On each side of the sprayer's welded frame we need a brace from the deck's side rail up to the rear post. It also carries the upper end of the front wheel's spring.

Take as datum the corner where the post's front face meets the rail's top face, on their common centre plane. Both are 40 mm wide and at right angles. The brace lands on the rail centred 895 mm ahead of the datum and on the post centred 415 mm above it. The spring's pin lies 691 mm ahead and 155 mm up. Its bracket is welded on top of the brace and holds the pin 35 mm off the surface.

At full bump the spring pushes with 5.1 kN, rearward and 19 degrees downward. The machine works outdoors among fertiliser. We build 40 of these a year.

The spring decides this brace, not the frame. Its 5.1 kN splits into 3.7 kN along the brace and 3.5 kN across it, 250 mm from the foot. With the pin 55 mm above the centre line, the bending reaches about 810 N m if the ends are taken as hinged.

I use S355 square tube, 40 x 40 x 3 mm, as wide as the rail and the post. It sees about 180 MPa. A 2 mm wall would see about 245, which I don't want next to welds that are loaded at every bump.

It is a plain sawn length, 987 mm on its centre line, lying 24.9 degrees above level. The head is cut 24.9 degrees off square to sit on the post. The foot needs 65 degrees off square, more than our saw swings, so it is ground to its angle. There are no holes: everything that joins it is welded.

CAD program (build123d, mm):

```python
"""Side diagonal.

The finished solid lies along x, with its origin in the middle of the foot's cut face; +y is its upper side on the machine, +z looks to the machine's left.
The places below are the machine's: from the ground under the rear axle, x rearward, y to the right, z up. The brief's datum is there at (90, 1435, 1100).
"""

import math
from build123d import *

DECK_Z, TOP_Z = 1100, 1540  # top faces of the deck and of the truss
REAR_X = 110
SIDE_Y = 1435
TUBE = 40
HEAVY_TUBE = (TUBE, TUBE, 3)
V = Vector
X, Y, Z = V(1, 0, 0), V(0, 1, 0), V(0, 0, 1)
HALF = TUBE / 2
TOP_MID = TOP_Z - HALF


def face(point, normal):
    """A face that a tube butts on."""
    return V(point), V(normal).normalized()


def x_face(x):
    return face(X * x, X)


def z_face(z):
    return face(Z * z, Z)


class Member:
    """A sawn length of tube on the line a to b. flat: the way that points up on the saw; start, end: the faces that it butts on; holes: (point, way, d), right through, but in a round tube from the point on, through one wall."""

    def __init__(self, section, a, b, flat, start=None, end=None, holes=()):
        a, along = V(a), (V(b) - V(a)).normalized()
        faces = [start or face(a, along), end or face(b, along)]
        self.a, self.b = [a + along * ((p - a).dot(n) / along.dot(n)) for p, n in faces]
        self.plane = p = Plane(self.a, along, V(flat) - along * V(flat).dot(along))
        local = lambda v: V(v.dot(p.x_dir), v.dot(p.y_dir), v.dot(p.z_dir))
        self.section, self.length, self.place = section, (self.b - self.a).length, p.location
        self.cuts = [(math.degrees(math.atan(-n.Y / n.X)), math.degrees(math.atan(-n.Z / n.X))) for n in (local(n) for _, n in faces)]
        self.holes = [(local(V(point) - self.a), local(V(axis)), d) for point, axis, d in holes]

    def side(self, across):
        """The face of this tube that looks along its own +y (1) or -y (-1)."""
        return face(self.a + self.plane.y_dir * (across * self.section[0] / 2), self.plane.y_dir)

    def mitres(self, hand=1):
        return [(mitre, hand * bevel) for mitre, bevel in self.cuts]


def rods(spans, mode=Mode.ADD):
    """Round bars, each (from, to, d)."""
    add([Solid.make_cylinder(d / 2, (V(b) - V(a)).length, Plane(V(a), z_dir=V(b) - V(a))) for a, b, d in spans], mode=mode)


def bores(spans):
    rods(spans, Mode.SUBTRACT)


def outline(points):
    """A face through corners (x, y) or (x, y, radius)."""
    with BuildSketch() as sketch:
        Polygon(*[tuple(p)[:2] for p in points], align=None)
        for x, y, r in (p for p in points if isinstance(p, tuple) and len(p) > 2):
            fillet(min(sketch.vertices(), key=lambda v: math.hypot(v.X - x, v.Y - y)), r)
    return sketch.sketch


def section(profile):
    """Half a section (radius, z), to be revolved about z."""
    return Plane.XZ * outline(profile).face()


DIAGONAL_FOOT_X = -805
SIDE_DIAGONAL = Member(HEAVY_TUBE, (DIAGONAL_FOOT_X, SIDE_Y, DECK_Z), (REAR_X - HALF, SIDE_Y, TOP_MID - 5), -Y, z_face(DECK_Z), x_face(REAR_X - HALF))


def across(member, y, *ys):
    """Copies of a member that is drawn at y, at each of ys on both sides."""
    return [Pos(0, s * other - y, 0) * member.place for s in (-1, 1) for other in ys]


member = SIDE_DIAGONAL
hand = 1

w, h, wall = member.section
with BuildPart() as tube:
    with BuildSketch(Plane.YZ.offset(-2 * w)):
        if h:
            RectangleRounded(w, h, 2 * wall)
            RectangleRounded(w - 2 * wall, h - 2 * wall, wall, mode=Mode.SUBTRACT)
        else:
            Circle(w / 2)
            Circle(w / 2 - wall, mode=Mode.SUBTRACT)
    extrude(amount=member.length + 4 * w)
    for x, keep, (mitre, bevel) in zip((0, member.length), (Keep.TOP, Keep.BOTTOM), member.mitres(hand)):
        split(bisect_by=Plane((x, 0, 0), z_dir=(1, -math.tan(math.radians(mitre)), -math.tan(math.radians(bevel)))), keep=keep)
    if member.holes:
        bores([(point - axis * (w if h else 0), point + axis * w, d) for point, axis, d in member.holes])

result = tube.part
```
